- Rear support of a small two-wheeled toy that steers by turning its driven wheels at different speeds.
- Datum: the roller's axis, 6 mm above a hard floor.
- Fixed on a knurled 2 mm steel pin, 10 mm long, which turns in the two cheeks of a fork. The slot between the cheeks is 5.4 mm wide.
- The driven wheels are 38 mm ahead, so the roller is dragged sideways in every turn, and must slide easily.
- Normally carries about 0.4 N; 50 N if a child leans on the toy.
- Household dust and hair; no lubrication on the tread.
- 400,000 a year.

Sliding matters here as much as rolling. A soft tread would grip and resist every turn, so the roller is bare acetal, hard and slippery.

The axis height fixes the diameter at 12 mm. The width is 5 mm, which leaves 0.2 mm at each cheek. The tread is crowned, 0.15 mm lower toward its edges, and the edges are rounded, so it touches the floor near its middle and does not catch on joints when it moves sideways.

A solid roller would sink as it cools. Both faces are hollowed instead, leaving a 1.4 mm web between a hub of 4.6 mm and a rim about 1.5 mm thick. The mould parts at the crown, and each half draws its own side. The bore is 1.94 mm for a press fit on the knurl, with a lead-in at one end. The roller then holds the pin, and the cheeks need no cap.

CAD program (OpenSCAD, mm):

```openscad
// Heel roller.

$fn = 96;

RIB = 1.2;
LEAD = 0.3;
TIGHT_D = 1.94;
ROLLER_D = 12;
ROLLER_W = 5;
EDGE_R = 0.8;

r = ROLLER_D / 2;
w = ROLLER_W / 2;

// The tread leans in by this angle towards both ends.
lean = atan(0.15 / w);
edge_x = r - 0.15 - EDGE_R * (1 - sin(lean)) / cos(lean);
steps = $fn / 4;

side = [
    [2.3, w],
    [2.35, RIB / 2 + 0.1],
    [r - 1.6, RIB / 2 + 0.1],
    [r - 1.55, w],
    // rounded outer edge
    for (i = [0 : steps])
        let (a = 90 + (lean - 90) * i / steps)
            [edge_x + EDGE_R * cos(a), w - EDGE_R + EDGE_R * sin(a)]
];

module roller() {
    rotate_extrude()
        polygon([
            [TIGHT_D / 2 + LEAD, -w],
            for (p = side) [p[0], -p[1]],
            [r, 0],
            for (i = [len(side) - 1 : -1 : 0]) side[i],
            [TIGHT_D / 2, w],
            [TIGHT_D / 2, LEAD - w]
        ]);
}

roller();
```
